- Six leads rise from a motor into the connection box above it. This part shuts their opening, so that dust and oil mist stay out of the box, and keeps the leads off the metal edge.
- Opening: 36 × 17 mm with 5 mm corner radii, in a cast collar. It narrows downward by 2° a side. It breaks into the motor's round bore, so it is 4 mm deep at the middle of its length and 7 mm at the ends. The collar's flat rim is 3 mm wide.
- Leads, from the opening's centre (along its length, across it): three of 2.2 mm at -13.6, -6 and 1.6, all at 0; two of 1.3 mm at 6 and 8.5, at 0; one of 2.6 mm at 13, -2.5.
- A circuit board, 7 mm above the rim, begins 10.5 mm behind the opening's centre.
- The leads are threaded through before their contacts go into the plugs.
- No load but the pull of the leads. 20,000 a year.

Since the leads are threaded before they get their plugs, plain round holes will do, and no slit is needed that could leak. Each hole is 0.3 mm smaller than its lead, so that the rubber squeezes it: 1.9 mm for the three, 1.0 mm for the two and 2.3 mm for the one. A hole of the lead's own diameter would not squeeze it and, moulded 0.1 mm too wide, would let dust and oil mist past; with the smaller holes, 0.2 mm of squeeze is left even then.

The grommet is a shallow cup. Its plug is 5 mm deep and 0.2 mm oversize on each side, with the same 2° taper as the opening, so it wedges tighter as it is pushed down. A 0.5 mm chamfer starts it. The plug's wall is about 2 mm thick round a hollow, which lets it give way; a solid block of this size would be stiff to press in.

A flange 2 mm wide and 2 mm thick rests on the collar's 3 mm rim, sets the depth and stays 5 mm below the board. The holes pass only through the 2 mm top.

NBR resists the oil mist. The part is compression moulded, with the parting line under the flange.

The part in FreeCAD (millimetres):

```python
"""Lead grommet. Shuts the motor off from the connection box. The leads are threaded through before their contacts go into the plugs.
z = 0 is the collar's rim; the opening's centre lies at x = 0, y = 31.5, and the circuit board toward +y."""

import math

import FreeCAD as App
import Part
from FreeCAD import Vector

LEAD_WAY = (36, 17, 31.5)
GROMMET_WALL, GROMMET_DEPTH, GROMMET_SQUEEZE = 2, 5, 0.2
LEAD_IN = 0.5
LEAD_SQUEEZE = 0.3  # each hole is so much smaller than its lead
POWER_PITCH = 7.62
MOTOR_PLUG_AT = (-6, 51)
MOTOR_LEADS = [(2.2, (MOTOR_PLUG_AT[0] + k * POWER_PITCH, LEAD_WAY[2])) for k in (-1, 0, 1)]
SENSOR_LEADS, ENCODER_LEAD = [(1.3, (x, LEAD_WAY[2])) for x in (6, 8.5)], (2.6, (13, 29))


def slab(half, start, end, corner, z):
    """A rounded rectangle about x = 0, from start to end, at height z."""
    right, low, high = half - corner, start + corner, end - corner
    centres = [(right, high), (-right, high), (-right, low), (right, low)]
    arcs = [
        Part.makeCircle(corner, Vector(x, y, z), Vector(0, 0, 1), 90 * k, 90 * (k + 1))
        for k, (x, y) in enumerate(centres)
    ]
    edges = []
    for k, arc in enumerate(arcs):
        following = arcs[(k + 1) % 4]
        edges += [arc, Part.makeLine(arc.Vertexes[-1].Point, following.Vertexes[0].Point)]
    return Part.Wire(edges)


def lead_way(grow, z):
    width, length, y = LEAD_WAY
    return slab(width / 2 + grow, y - length / 2 - grow, y + length / 2 + grow, 5 + grow, z)


def drafted(grow, z, length, draft):
    """The lead way drawn from z upward, or downward if length is negative, narrowing by the draft."""
    narrowed = grow - abs(length) * math.tan(math.radians(draft))
    return Part.makeLoft([lead_way(grow, z), lead_way(narrowed, z + length)], True, True)


collar = drafted(GROMMET_WALL, 0, GROMMET_WALL, 3)
plug = drafted(GROMMET_SQUEEZE, 0, -GROMMET_DEPTH, 2)
plug = plug.makeChamfer(LEAD_IN, [e for e in plug.Edges if e.BoundBox.ZMax < -GROMMET_DEPTH + 0.01])
grommet = collar.fuse(plug).removeSplitter()
grommet = grommet.cut(drafted(-GROMMET_WALL, -GROMMET_DEPTH, GROMMET_DEPTH, 2))
for d, (x, y) in (*MOTOR_LEADS, *SENSOR_LEADS, ENCODER_LEAD):
    grommet = grommet.cut(
        Part.makeCylinder((d - LEAD_SQUEEZE) / 2, GROMMET_WALL + 2, Vector(x, y, -1))
    )

result = grommet.removeSplitter()
Part.show(result)
```
